This part closes the top of a drone motor's rotating bell and carries the propeller. It must also draw cooling air up past the winding and let it out.

Heights are from the motor's seat. The steel magnet ring is 151.5 mm outside and 145 mm inside, and ends at 92 mm. The magnets reach 83 mm; the winding reaches 87 mm, within a radius of 66.5 mm. The shaft's 64 mm flange has its top at 95 mm, with a 14.97 mm spigot, six M6 threads on a 50 mm circle and three M5 threads on the same circle, midway between them. The propeller seats at 106 mm, centred on that spigot, and its M6 screws reach the flange.

Torque peaks at 75 N m and thrust at 1,000 N, at up to 2,439 rpm, from -15 °C upward.

Centring matters most at this speed, so bore, flange seat and spigot are turned in one chucking from 7075-T6. The 15 mm bore sits on the shaft. The outer spigot is 0.08 mm larger than the steel ring's bore and is pressed in.

At -15 °C, some 35 K below the workshop, aluminium shrinks about 0.06 mm more than steel across 145 mm and leaves little of that press. Four 3 mm cross pins then carry the torque, 75 / (4 x 0.0725) = 259 N each.

Twelve channels milled from below make the cap a centrifugal fan. Vanes 8 mm wide stay between them, with their ends pressed into the ring, and the air leaves through a 6 mm band between the steel ring and the roof. The vanes stay 5 mm above the winding.

A 68 mm boss carries the propeller. Three counterbored M5 screws hold the cap on the shaft when the propeller is off.

CAD program (build123d, mm):

```python
"""Bell cap."""

import math
from build123d import *

LEAD = 0.5  # lead-in chamfer
MOTOR_D, MOTOR_H = 151.5, 106
VENT_CORNER = 4.5
YOKE_BORE = 145
YOKE_TOP = 92
CAP_PRESS, CAP_SPIGOT_Z, CAP_RECESS_D, CAP_WEB_Z, CAP_EDGE_Z, CAP_CROWN_Z, CAP_EDGE_R, BOSS_D = 0.08, 85, 138, 92, 101, 103, 6, 68
YOKE_PINS = 4
YOKE_PIN_D = 3
YOKE_PIN_Z = (CAP_SPIGOT_Z + YOKE_TOP) / 2
FAN_VANES, FAN_EYE, FAN_VANE, FAN_ROOF = 12, 38, 8, 98  # a centrifugal fan: the air leaves through the band between the yoke and the cap's roof
FLANGE_D = 64
FLANGE_TOP = 95
SPIGOT_D = 15
PROP_PCD = 50
CAP_SCREW_Z, CAP_SCREW_BORE = 100, 10
CLEAR = {3: 3.4, 4: 4.5, 5: 5.5, 6: 6.6, 8: 9}  # clearance holes
CUT = Mode.SUBTRACT


def sin(degrees):
    return math.sin(math.radians(degrees))


def cos(degrees):
    return math.cos(math.radians(degrees))


def turned(point, degrees):
    return (point[0] * cos(degrees) - point[1] * sin(degrees), point[0] * sin(degrees) + point[1] * cos(degrees))


def ring(pcd, count, start=0):
    return [turned((pcd / 2, 0), start + 360 * k / count) for k in range(count)]


def outline(points, plane=Plane.XY):
    """A polygon; a third number rounds that corner."""
    with BuildSketch(plane) as sketch:
        with BuildLine():
            Polyline(*[p[:2] for p in points], close=True)
        make_face()
        for p in points:
            if len(p) > 2:
                fillet(sketch.vertices().sort_by_distance(Vector(*p[:2]))[0], p[2])
    return sketch.sketch


def spin(profile):
    """Revolves (radius, height) points about Z."""
    revolve(outline(profile, Plane.XZ), Axis.Z)


def bore(at, along, d, length=100):
    """A round cut centred on a point: a notch for a tube, or a cross hole."""
    with Locations(Plane(at, z_dir=along)):
        Cylinder(d / 2, length, mode=CUT)


def holes(points, d):
    with Locations(*points):
        Cylinder(d / 2, 400, mode=CUT)


def windows(radii, count, rib, corner, plane=Plane.XY):
    """Openings between spokes of even width; a spoke lies on x."""
    with BuildSketch(plane) as sketch:
        Circle(radii[1])
        Circle(radii[0], mode=CUT)
        with PolarLocations(sum(radii) / 2, count):
            Rectangle(radii[1] - radii[0] + 4, rib, mode=CUT)
        fillet(sketch.vertices(), corner)
    return sketch.sketch


def radial(d, z, count, start=0):
    """Points evenly spaced round a diameter, each with the direction to the axis."""
    return [((x, y, z), (-2 * x / d, -2 * y / d, 0)) for x, y in ring(d, count, start)]


PIN_HOLES = radial(MOTOR_D, YOKE_PIN_Z, YOKE_PINS)


def cap_profile():
    hole, spigot, recess = SPIGOT_D / 2, (YOKE_BORE + CAP_PRESS) / 2, FLANGE_D / 2 + 0.5
    return [(hole + LEAD, FLANGE_TOP), (recess, FLANGE_TOP), (recess, CAP_WEB_Z), (CAP_RECESS_D / 2, CAP_WEB_Z), (CAP_RECESS_D / 2, CAP_SPIGOT_Z),
            (spigot - LEAD, CAP_SPIGOT_Z),
            (spigot, CAP_SPIGOT_Z + LEAD), (spigot, YOKE_TOP), (MOTOR_D / 2, YOKE_TOP), (MOTOR_D / 2, CAP_EDGE_Z, CAP_EDGE_R), (BOSS_D / 2, CAP_CROWN_Z),
            (BOSS_D / 2, MOTOR_H - LEAD),
            (BOSS_D / 2 - LEAD, MOTOR_H), (hole, MOTOR_H), (hole, FLANGE_TOP + LEAD)]


def fan_channels(plane=Plane.XY):
    """They run out through the rim; the ends of the vanes between them are pressed into the yoke."""
    return windows((FAN_EYE, MOTOR_D / 2 + 2 * VENT_CORNER), FAN_VANES, FAN_VANE, VENT_CORNER, plane)


# the bell, with its magnets and shaft, is balanced to ISO 21940 G2.5 with putty under the cap and in the yoke's lip; the putty is not drawn
with BuildPart() as cap:
    spin(cap_profile())
    extrude(fan_channels(), FAN_ROOF, mode=CUT)
    for pin in PIN_HOLES:
        bore(*pin, YOKE_PIN_D, 16)
    holes(ring(PROP_PCD, 6), CLEAR[6])
    with Locations(*[(*p, MOTOR_H) for p in ring(PROP_PCD, 3, 30)]):
        CounterBoreHole(CLEAR[5] / 2, CAP_SCREW_BORE / 2, MOTOR_H - CAP_SCREW_Z)

result = cap.part
```
